This is one side wall of a welded box column that carries a lifting carriage. Sixty a year, indoors.

- Front and back walls are 240 wide and 10 thick, with 140 mm between them. The foot below and the cap above are 3,555 mm apart.
- The outer faces of the two side walls are 240 mm apart. A counterweight, 216 mm over its guide pads, must slide between them.
- The column bends toward its sides with 4.2 kN m. A guide rail lies along this wall's front edge, with its centreline over the front wall's edge, and is pressed with 9.1 kN.
- Measured from the front wall's inner face and the foot: a cable chain's end is held by two M6 screws at 83 and 127 mm, 2,226 mm up. A cable clamp is held by two M5 screws at 88 and 116.5 mm, 2,415 mm up.

Stress hardly matters here. The 240 x 160 box has I = 60 x 10^6 mm4, so 4.2 kN m gives about 8 MPa. The counterweight sets the upper limit on thickness: 12 mm walls would leave it no play at all. With 10 mm there are 2 mm a side, and the M6 and M5 screws get 10 mm of thread straight in the wall, without nuts that the counterweight could strike.

The rail's force enters the front wall's edge, so this wall needs no stiffeners behind it. It stays a flat strip, 140 x 3,555 x 10, in S235, which welds to the other walls without preheat. A laser cuts the outline. The only features are the four threaded holes; all of them go right through and are tapped while the plate still lies flat.

The model, in build123d:

```python
"""Column chain side. x = 0 lies 40 mm behind the front wall's inner face, y runs up from the foot, and z = 0 is the outer face."""

import math
from build123d import *

deck_top = 275
disc_stock = 25
flange_thick = 25
seat_stock = 3
disc_thick = disc_stock - seat_stock
ring_height = 56
ring_z = deck_top + disc_thick
ring_top = ring_z + ring_height
flange_z = ring_top - seat_stock
foot_z = flange_z + flange_thick
column_width, column_front, column_back, column_wall, column_length = 240, -50, 110, 10, 3555
column_x = (column_front + column_back) / 2
drag_r = 125
drag_height = 50
drag_bend_links = 7
drag_pitch = 2 * drag_r * math.sin(math.pi / 2 / drag_bend_links)
drag_holes = (-22, 22)
lift_drag_width, lift_drag_links = 110, (23, 10)
lift_drag_at = Vector(10, column_width / 2 + drag_height / 2 + drag_r, 1322)
lift_drag_x = [lift_drag_at.X + lift_drag_width / 2 + h for h in drag_holes]
lift_drag_z = [lift_drag_at.Z + n * drag_pitch for n in lift_drag_links]
relief_z = 2790
relief_screws = (48, 76.5)


def top(z):
    return Plane.XY.offset(z)


def drill(plane, spots, diameter, depth):
    """Plain holes, and through threads at their major diameter."""
    with Locations(plane), Locations(*spots):
        Cylinder(diameter / 2, depth, align=(Align.CENTER, Align.CENTER, Align.MAX), mode=Mode.SUBTRACT)


def column_side():
    with BuildSketch() as side, Locations((column_x, 0)):
        Rectangle(column_back - column_front - 2 * column_wall, column_length, align=(Align.CENTER, Align.MIN))
    return side.sketch


with BuildPart() as plate:
    extrude(column_side(), amount=column_wall)
    drill(top(column_wall), [(x, lift_drag_z[0] - foot_z) for x in lift_drag_x], 6, column_wall)
    drill(top(column_wall), [(x, relief_z - foot_z) for x in relief_screws], 5, column_wall)

result = plate.part
```
